Two inductive sensors watch a cam on a press's crankshaft from below. This part carries them on top of a steel post. Positions are from the post's axis.
- Post: square tube, 38.1 mm, upright.
- Sensors: M12, upright, 50 mm to the right of the axis, one 40.75 mm and one 16.75 mm in front of it. Each has a 17 mm nut above and below, and its sensing face stands 16 mm above the seat of the upper nut.
- The cam's tracks pass 22 mm above the post's top. The sensors see steel up to 2 mm away.
- Load: two sensors of 33 g with their cables, and the press's shaking.
- Oil mist; 60 a year.

The sensing gap settles the thickness. With plate of 4.76 mm on the post, 22 - 4.76 - 16 leaves 1.24 mm between sensor and cam, inside the 2 mm range and with room for run-out. Such a plate is also stiff enough for two light sensors on a short arm.

So it is one flat piece of S235, laser-cut and welded to the post. The outline is an L: one part covers the post's end with 2 to 6 mm to spare at the free sides for a weld, the other reaches out to the sensors.

The two holes are 12.5 mm for M12 and 24 mm apart, so the 17 mm nuts clear each other by at least 4 mm and a thin spanner can hold them. All corners are rounded to 4 mm.

CAD program (OpenSCAD, mm):

```openscad
// Sensor shelf.

$fn = 96;

eps = 0.01;
PLATE_5 = 4.76;
CAM_TEETH_X = 756;
CAM_L = 34;
CAM_W = 7.5;
CAM_LOBES = [[2.5, -62, 15], [CAM_L - CAM_W, 180, 260]];  // top stop with overrun watch, run-up: the track's front, and the crank angles between which it is sensed
POST_X = 803;
POST_Y = 50;
SENSOR_XS = [for (lobe = CAM_LOBES) CAM_TEETH_X + lobe[0] + CAM_W / 2];
CORNER_R = 4;
SENSOR_D = 12.5;


// A polygon with all its corners, inner and outer, rounded to r.
module outline(corners, r) {
    offset(r = -r) offset(r = 2 * r) offset(delta = -r)
        polygon(corners);
}


difference() {
    linear_extrude(PLATE_5)
        outline([[-54, -66], [-4, -66], [-4, -25], [21, -25], [21, 25], [-54, 25]], CORNER_R);
    for (x = SENSOR_XS)
        translate([x - POST_X, -POST_Y, -eps])
            cylinder(d = SENSOR_D, h = PLATE_5 + 2 * eps);
}
```
